- The last turning part of a robot's wrist: it takes torque from a gear and carries the tool.
- Datum: the centre of the wrist's last bend; z runs outward.
- Gear: 78 mm bore, from z = 43 to 60.5, with four radial holes for 4 mm pins at z = 52.
- Bearing: inner race 80 mm bore, from z = 61 to 69.
- Seal: for an 86 mm shaft, from z = 72 to 78. Its fixed holder ends at 78.
- Tool face at z = 94: the tool has a 100 mm pilot bore, 2 mm deep, six M6 screws on an 86 mm circle and a 4 mm locating pin on the same circle.
- Hoses leave a liner of 59 mm bore behind it and must pass freely.
- A 4 mm gauge pin enters the rim at z = 85.
- Peak torque 212 N m; tilting moment 120 N m; solvent. 400 a year.

Every seat here steps up toward the tool, from 78 to 80, 86 and 100 mm. The tool face looks the other way, so the part is held by its finished bore on an expanding mandrel: seats and face can then be turned in one chucking, and the face runs true to the bearing. Stainless 303 needs no coating in solvent and turns well.

The bore is 70 mm throughout, wider than the liner before it, so hoses meet no edge. That leaves a 4 mm wall under the gear. Four 4 mm pins carry 212 / 0.039 = 5.4 kN, about 108 MPa in shear, and press on the wall with 85 MPa.

The 86 mm land gives the bearing its shoulder at z = 69 and runs under the seal. 303 can't be hardened, so the lip will wear a track in time; I accept that to save a separate sleeve.

The outer flange is 15 mm thick, which holds M6 threads 10 mm deep without breaking through. It starts at z = 79, 1 mm clear of the seal's holder. A reamed hole in its rim takes the gauge pin.

The model, in CadQuery:

```python
"""Tool flange."""

import cadquery as cq

PLAY, SEAT_FIT = 0.05, 0.01  # off a pilot; on a shaft in its bearing (k5)
LEAD_IN = 0.5

FLANGE_FACE = 94
WRIST_BORE = 70
ROLLER_80_BORE, ROLLER_80_WIDTH = 80, 8  # slim crossed roller bearings
FLANGE_SEAL_BORE = 86
INNER_AT = 61  # where the bearings begin
INNER_END = INNER_AT + ROLLER_80_WIDTH
SEAT_SHORT = 0.5  # a seat ends so far inside its inner race, so that the next piece squeezes the race alone
SPIGOT, SPIGOT_FROM, SPIGOT_TO, PIN_AT = 78, 43, INNER_AT + SEAT_SHORT, 52
CARTRIDGE_TO = 78
FLANGE, FLANGE_CIRCLE = 100, 86  # tool face: pilot 100, six M6 and a dowel on a circle of 86

start = SPIGOT_FROM + 0.5
flange_from = CARTRIDGE_TO + 1
bore = WRIST_BORE / 2
spigot = (SPIGOT - PLAY) / 2
seat = (ROLLER_80_BORE + SEAT_FIT) / 2
seal = FLANGE_SEAL_BORE / 2
pilot = (FLANGE - PLAY) / 2

# The corners (radius, z), with a chamfer on each square outside edge that has room for one.
profile = [
    (bore + LEAD_IN, start),
    (spigot - LEAD_IN, start),
    (spigot, start + LEAD_IN),
    (spigot, SPIGOT_TO),
    (seat, SPIGOT_TO),
    (seat, INNER_END),
    (seal - LEAD_IN, INNER_END),
    (seal, INNER_END + LEAD_IN),
    (seal, flange_from),
    (pilot - LEAD_IN, flange_from),
    (pilot, flange_from + LEAD_IN),
    (pilot, FLANGE_FACE - LEAD_IN),
    (pilot - LEAD_IN, FLANGE_FACE),
    (bore + LEAD_IN, FLANGE_FACE),
    (bore, FLANGE_FACE - LEAD_IN),
    (bore, start + LEAD_IN),
]
flange = cq.Workplane("XZ").polyline(profile).close().revolve(360, (0, 0, 0), (0, 1, 0))

# Four reamed pin holes through the spigot
for plane in ("XZ", "YZ"):
    flange = flange.cut(cq.Workplane(plane, origin=(0, 0, PIN_AT)).circle(4 / 2).extrude(SPIGOT / 2, both=True))

# Six M6, each with its tap drill, and the reamed dowel hole
flange = (
    flange.faces(">Z").workplane(origin=(0, 0, FLANGE_FACE))
    .polarArray(FLANGE_CIRCLE / 2, 30, 360, 6).hole(5, 12)
    .faces(">Z").workplane(origin=(0, 0, FLANGE_FACE))
    .polarArray(FLANGE_CIRCLE / 2, 30, 360, 6).hole(6, 10)
    .faces(">Z").workplane(origin=(0, 0, FLANGE_FACE))
    .pushPoints([(FLANGE_CIRCLE / 2, 0)]).hole(3.8, 8)
    .faces(">Z").workplane(origin=(0, 0, FLANGE_FACE))
    .pushPoints([(FLANGE_CIRCLE / 2, 0)]).hole(4, 7)
)

# One on each side of each joint: a gauge with two pins enters both when the axis stands at zero
flange_datum = (
    cq.Workplane("YZ", origin=(FLANGE / 2 - 4, 0, CARTRIDGE_TO + 7))
    .circle(4 / 2)
    .extrude(4)
    .rotate((0, 0, 0), (0, 0, 1), 135)
)

result = flange.cut(flange_datum)
```
